A plate between a fire nozzle's clamp and the arm that tilts it. Datum: the middle of the clamp's foot; distances ahead are toward the jet.

- Above: clamp foot 88 mm wide and 32 mm long, flat, held by two M6 screws from below, 36 mm to each side.
- Below: arm 57.6 mm wide, with M6 threads at 0 and 25 mm ahead, 16 mm to each side.
- Two 15 mm rubber buffers strike the underside when the nozzle drops too far, about 16 mm ahead and 37.5 mm to each side, 330 N each.
- Hose and jet pitch the clamp with up to 50 N m.
- Spray water; ten a year.

The clamp is wider than the arm, so its screws pull on the plate outside the arm. Pitching sets the force: 50 N m over half the foot's length, 16 mm, is 3.1 kN, or 1.56 kN per clamp screw. Each screw sits 20 mm outside the arm's screws. That makes 31 N m across a section weakened by two countersinks, and 12 mm of aluminium 6061-T6 keeps it at 48 MPa.

The rear arm screws lie under the clamp's foot, so all four are countersunk from above and the foot sits flat. The clamp's own screws come up through plain 6.6 mm holes.

In outline it is a plain milled rectangle, 88 mm wide like the foot and 54 mm long. It ends with the foot at the rear and runs 38 mm ahead, which covers the front arm screws and gives both buffers a flat face to land on.

The model, in CadQuery:

```python
"""Cradle plate. The origin is under the middle of the clamp's foot, on the plate's underside; x runs back, so the jet is toward -x.

CRADLE_X, CRADLE_SCREWS and CLAMP_X count x from the tilt axis; the sketch and the holes take CLAMP_X off.
"""

import cadquery as cq

SIDES = (1, -1)  # right, left, facing the jet
CLEAR = {3: 3.4, 4: 4.5, 5: 5.5, 6: 6.6, 8: 9}
SUNK_HEAD = 2.24  # ISO 10642 head, in screw diameters
CRADLE_X = (-97, -43)
CRADLE_T = 12
CLAMP_W = 88
CLAMP_L = 32
CLAMP_SCREW_Z = 36
CRADLE_SCREWS = [(x, z) for x in (-84, -59) for z in (-16, 16)]
CLAMP_X = CRADLE_X[1] - CLAMP_L / 2

plate = (
    cq.Workplane("XY")
    .moveTo(sum(CRADLE_X) / 2 - CLAMP_X, 0)
    .rect(CRADLE_X[1] - CRADLE_X[0], CLAMP_W)
    .extrude(CRADLE_T)
    .edges("|Z")
    .fillet(2)
    .faces(">Z")
    .workplane(origin=(0, 0, CRADLE_T))
    .pushPoints([(x - CLAMP_X, y) for x, y in CRADLE_SCREWS])
    .cskHole(CLEAR[6], SUNK_HEAD * 6, 90)
    .pushPoints([(0, s * CLAMP_SCREW_Z) for s in SIDES])
    .hole(CLEAR[6])
)

result = plate
```
